- Splits a gripper's air line in two, so that one hose can run on to the next gripper. It also stops the sliding stem that it sits on.
- Datum: its lower face, which seats on the stem's end. The stem is 6.94 mm across and tapped M5, 7.5 mm deep.
- Stop: the same face lands on a sleeve whose upper rim is a flat ring, 9 mm inside and 10.6 mm outside.
- Two hose fittings point sideways, opposite each other. Each has an M5 thread, 4.5 mm long, a washer 1 mm thick and a 2.5 mm airway, and is tightened to 1 N m.
- It must come off with a spanner, so that the stem can be passed through the bracket's 12.2 mm hole.
- Surroundings: indoors, wiped daily.
- 3,000 a year; the lathes have no driven tools.

A length of 12 mm hexagon bar does most of the work: its flats seat the fittings and take the spanner, and its end covers the 10.6 mm rim of the sleeve. It is brass, turned, then tapped across in a jig and nickel plated.

The body is 10 mm high, with one M5 hole right through at mid-height. Each fitting goes in by 3.5 mm, so 5 mm stay free between them for the air. From there a 2.5 mm airway, equal to the fittings' own, runs down through the stud.

The M5 stud is 6.2 mm long and stops short of the tapped hole's end, so the face seats first. Its relief, 4 mm across round the airway, is the weak section. If a fitting were tightened without holding the block, 1 N m would bend it with 1,000 / 5.3 = 190 MPa. So a vice holds the block while its first fitting is tightened.

The second fitting goes in only once the block is on the stem. With both in, their 8 mm washers leave just 1 mm of the flats' height free above and below, and no spanner gets on. A second spanner on the first fitting holds against the 1 N m, so that it doesn't reach the stud. To take the block off, the two fittings are turned against each other in the same way until one comes loose; with that one out, the block's spanner goes on from its side.

The part in build123d (millimetres):

```python
"""Twin block. A tee, tapped M5 across for two barbs; it goes into the twin stem's tube with thread sealant."""

import math
from build123d import *

M5_D = 5
HEX_AF, HEX_CHAMFER, HEX_LAND = 12, 30, 0.96  # the corners are turned off to 0.96 of the flats
BLOCK_H = 10
STUD_L, STUD_CHAMFER, STUD_RELIEF_D, STUD_RELIEF_L = 6.2, 0.5, 4, 1.2
AIRWAY_D = 2.5
HANGING = (Align.CENTER, Align.CENTER, Align.MAX)


def hexagon(af, height, bevelled=(True, True)):
    """A length of hexagon bar on z = 0, its corners on x and turned off below and above."""
    land, reach = HEX_LAND * af / 2, 0.6 * af
    low, high = ((reach - land) * math.tan(math.radians(HEX_CHAMFER)) * cut for cut in bevelled)
    with BuildPart() as bar:
        with BuildSketch():
            RegularPolygon(af / 2, 6, major_radius=False)
        extrude(amount=height)
        with BuildSketch(Plane.XZ):
            Polygon((0, 0), (land, 0), (reach, low), (reach, height - high), (land, height), (0, height), align=None)
        revolve(axis=Axis.Z, mode=Mode.INTERSECT)
    return bar.part


def spigot(d, length, tip, relief_d, relief_l):
    """A male thread that hangs from z = 0, with its relief and lead-in."""
    with BuildPart() as thread:
        with BuildSketch(Plane.XZ):
            Polygon((0, 0), (0, -length), (d / 2 - tip, -length), (d / 2, tip - length), (d / 2, -relief_l),
                    (relief_d / 2, -relief_l), (relief_d / 2, 0), align=None)
        revolve(axis=Axis.Z)
    return thread.part


def stud(length):
    return spigot(M5_D, length, STUD_CHAMFER, STUD_RELIEF_D, STUD_RELIEF_L)


with BuildPart() as block:
    add(hexagon(HEX_AF, BLOCK_H))
    add(stud(STUD_L))
    with Locations((0, 0, BLOCK_H / 2)):
        Cylinder(M5_D / 2, 2 * HEX_AF, rotation=(90, 0, 0), mode=Mode.SUBTRACT)
        Cylinder(AIRWAY_D / 2, BLOCK_H + STUD_L, align=HANGING, mode=Mode.SUBTRACT)

result = block.part
```
